An operator guides a balancing arm by two upright stainless tubes, 28 mm across, and each is held at two heights by a level stainless crossbar of 22 mm, whose axis meets the tube's at a right angle. This joint connects one upright with one end of a crossbar: the upright passes through and must slide for setting its height, then stay put under 100 N along it and 250 N across it. Bare hands rub past it all day; with four joints on a machine, 480 a year are needed.

The joint has to be fixed to the crossbar but let the upright slide. I turn it from 304 tube, 38 mm across and 40 long. It is the same steel as both bars, so it can be welded to the crossbar and polished with it, and needs no paint where hands rub.

The bore is 28.2 mm, so the upright slides with 0.2 mm of play, and 40 mm of length guides it against the sideways load. A 22.25 mm hole through one wall takes the end of the crossbar, which is welded in. The weld pulls on the wall as it cools and can use up the upright's 0.2 mm of play, so an adjustable reamer goes through the bore afterwards and brings it back to 28.2 mm. In the wall opposite, an M5 thread takes a set screw that presses the upright toward the crossbar. The 4.9 mm wall gives that thread six turns.

The outer edges are chamfered 1 mm for the hands, and the bore's edges 0.4 mm so that the tube enters without scraping.

The part in CadQuery (millimetres):

```python
"""Handle tee."""

import cadquery as cq

CROSSBAR = 22
TEE = 38
TEE_H = 40
TEE_BORE = 28.2

tee = (
    cq.Workplane("XY", origin=(0, 0, -TEE_H / 2))
    .circle(TEE / 2)
    .circle(TEE_BORE / 2)
    .extrude(TEE_H)
)
tee = tee.faces("|Z").edges(cq.selectors.RadiusNthSelector(0)).chamfer(0.4)
tee = tee.faces("|Z").edges(cq.selectors.RadiusNthSelector(-1)).chamfer(1)

tee = tee.cut(cq.Workplane("YZ").circle((CROSSBAR + 0.25) / 2).extrude(-TEE))
tee = tee.cut(cq.Workplane("YZ").circle(5 / 2).extrude(TEE))

result = tee
```
